A fixed wheel axle passes through a 6 mm lug plate on each side of a hand truck. The plate alone is too thin to steady the axle or to lock it, so each lug needs a reinforcement on its outer face.

- Axle: 20 mm, ground. It must slide through both sides by hand at assembly.
- Lug's outer face: 180 mm from the truck's middle. The wheel's inner bearing starts at 229 mm; a spacer cut to suit fills what is left.
- The axle has a flat on its rear side, 9 mm from its axis and 181 to 191 mm from the middle. An M6 screw from behind must bear on it, to stop turning and sliding.
- Load: up to 1.85 kN on one wheel, centred at 246 mm.
- The lug is steel and is welded into the frame. 600 a year.

The part is a plain ring, turned from S355 bar because it has to be welded to a steel lug. At 12 mm long it brings the axle's seat to 18 mm together with the lug, and its middle falls at 186 mm, the middle of the axle's flat.

The outside is 32 mm. That leaves a 6 mm wall round the bore, so the radial M6 thread has about six turns.

Welding pulls the bore out of line, so the 20 mm H8 bore is reamed together with the lugs afterwards, and the thread is tapped last. A 1 mm chamfer at the outer end guides the axle in. Spread over 20 x 18 mm, the wheel load alone gives about 5 MPa. But it acts 63 mm outside the seat's middle, a moment of 117 N m. If the seat took all of it, the pressure at its ends would reach 5 + 6 x 117 000 / (20 x 18²), about 113 MPa, still well below the 345 MPa at which S355 bar yields.

The part in build123d (millimetres):

```python
"""Axle boss. Its inner end lies on z = 0, the lug's outer face; z points outward and -x to the rear."""

from build123d import *

EDGE = 0.5  # half the depth of the bore's lead-in
AXLE_D = 20
AXLE_BOSS_D = 32
AXLE_BOSS_L = 12
MIN_Z = (Align.CENTER, Align.CENTER, Align.MIN)
MAX_Z = (Align.CENTER, Align.CENTER, Align.MAX)


def along(at, z, x=None):
    """The place at a point whose Z axis points along z."""
    return Plane(origin=at, x_dir=x, z_dir=z).location


def revolved(*profile):
    """A round body from its half section, as (radius, z)."""
    with BuildPart() as body:
        with BuildSketch(Plane.XZ):
            Polygon(*profile, align=None)
        revolve(axis=Axis.Z)
    return body.part


def bored(d, depth):
    """Cuts a hole down from each current place."""
    Cylinder(d / 2, depth, align=MAX_Z, mode=Mode.SUBTRACT)


def drilled(d, depth, sink=0):
    """The room of a hole through a wall, with its countersink."""
    cone = [(sink / 2, 0), (d / 2, (d - sink) / 2)] if sink else [(d / 2, 0)]
    return revolved((0, 0), *cone, (d / 2, -depth), (0, -depth))


with BuildPart() as boss:
    Cylinder(AXLE_BOSS_D / 2, AXLE_BOSS_L, align=MIN_Z)
    with Locations((0, 0, AXLE_BOSS_L)):
        add(drilled(AXLE_D, AXLE_BOSS_L, AXLE_D + 4 * EDGE), mode=Mode.SUBTRACT)  # H8
    with Locations(along((-AXLE_BOSS_D / 2, 0, AXLE_BOSS_L / 2), (-1, 0, 0))):
        bored(6, AXLE_BOSS_D / 2)  # M6

result = boss.part
```
